- Limits the turn of a robot's base. It hangs under the turret's floor and carries a rubber-like buffer on each side, which meets a fixed iron lug at the end of travel.
- Datum: the floor's underside, 240 mm from the turning axis. The floor is iron, 20 mm thick, solid beyond 200 mm from the axis.
- Buffers: 60 mm wide, 50 mm long, with M10 × 15 studs, centred 48 mm below the datum. At the stop, the lug's face is 90 mm from this part's middle plane.
- Gear teeth begin 294.6 mm from the axis. A fixed web lies 96 mm below the datum.
- Load: 19 kN from the motor at its peak. A runaway brings 1.7 kJ; over 25 mm of buffer travel the force climbs to about 135 kN.
- Clean, dry air. 300 a year.

Buffer length and lug position put the buffer seats 40 mm either side of the middle, so the part is 80 mm wide. Bright 80 mm square bar in C45 has those faces ready. It is sawn into 70 mm lengths, drilled and tapped, and blackened.

The block hangs 80 mm down, which backs the whole buffer and stays 16 mm above the web. Its outer corners clear the gear teeth by about 17 mm.

Four M12 bolts go up into the floor, with heads sunk 20 mm. At 70 kN preload each and 0.15 friction they hold 42 kN, twice the motor's push. A runaway's 135 kN would slide the block until the bolts bear on their holes, so the bolts must be replaced afterwards. The block itself holds, even where the bolt holes weaken it: 135,000 × 48 / 65,600 = 99 MPa. M10 threads, 18 mm deep, take the buffers between the bolts.

The part in FreeCAD (millimetres):

```python
"""Stop block. Hangs from the turret into the slewing ring, opposite the pinion, and carries both buffers of axis 1."""

import FreeCAD as App
import Part
from FreeCAD import Vector

CLEAR = {3: 3.4, 4: 4.5, 5: 5.5, 6: 6.6, 8: 9, 10: 11, 12: 13.5, 24: 26}
PITCH = {3: 0.5, 4: 0.7, 5: 0.8, 6: 1, 8: 1.25, 10: 1.5, 12: 1.75, 16: 2, 24: 3, 32: 1.5}
SLEW_TOP = 724
STOP_Z = 676
STOP_BLOCK = (70, 80, 80)
STOP_GRIP = 60
TO_LEFT = Vector(0, 1, 0)
TO_RIGHT = Vector(0, -1, 0)
DOWN = Vector(0, 0, -1)


def sunk(places, depth):
    return [(p - face * depth, face) for p, face in places]


def clearance(places, m, depth, counterbore):
    """Through holes with a counterbore (diameter, depth), sunk against the face direction of each place."""
    tools = []
    for p, face in places:
        start, inward = p + face * 1.5, face * -1
        drill = Part.makeCylinder(CLEAR[m] / 2, depth + 3, start, inward)
        bore = Part.makeCylinder(counterbore[0] / 2, counterbore[1] + 1.5, start, inward)
        tools.append(drill.fuse(bore))
    return tools


def tap(places, m, depth):
    """Blind threads, each over a deeper core hole that ends in the drill's point."""
    core = round(m - PITCH[m], 1)
    deep = depth + 3 * PITCH[m]
    tools = []
    for p, face in places:
        inward = face * -1
        thread = Part.makeCylinder(m / 2, depth + 1.5, p + face * 1.5, inward)
        drill = Part.makeCylinder(core / 2, deep, p, inward)
        point = Part.makeCone(core / 2, 0, 0.3 * core, p + inward * deep, inward)
        tools.append(thread.multiFuse([drill, point]))
    return tools


STOP_BOLTS = [(Vector(x, y, -STOP_GRIP), DOWN) for x in (-20, 20) for y in (-25, 25)]
STOP_BUFFERS = [(Vector(0, k * STOP_BLOCK[1] / 2, STOP_Z - SLEW_TOP), face) for k, face in ((1, TO_LEFT), (-1, TO_RIGHT))]

x, y, z = STOP_BLOCK
stop = Part.makeBox(x, y, z, Vector(-x / 2, -y / 2, -z))
holes = clearance(sunk(STOP_BOLTS, STOP_GRIP - z), 12, z, counterbore=(20, z - STOP_GRIP))
holes += tap(STOP_BUFFERS, 10, 18)
for hole in holes:
    stop = stop.cut(hole)

result = stop.removeSplitter()
Part.show(result)
```
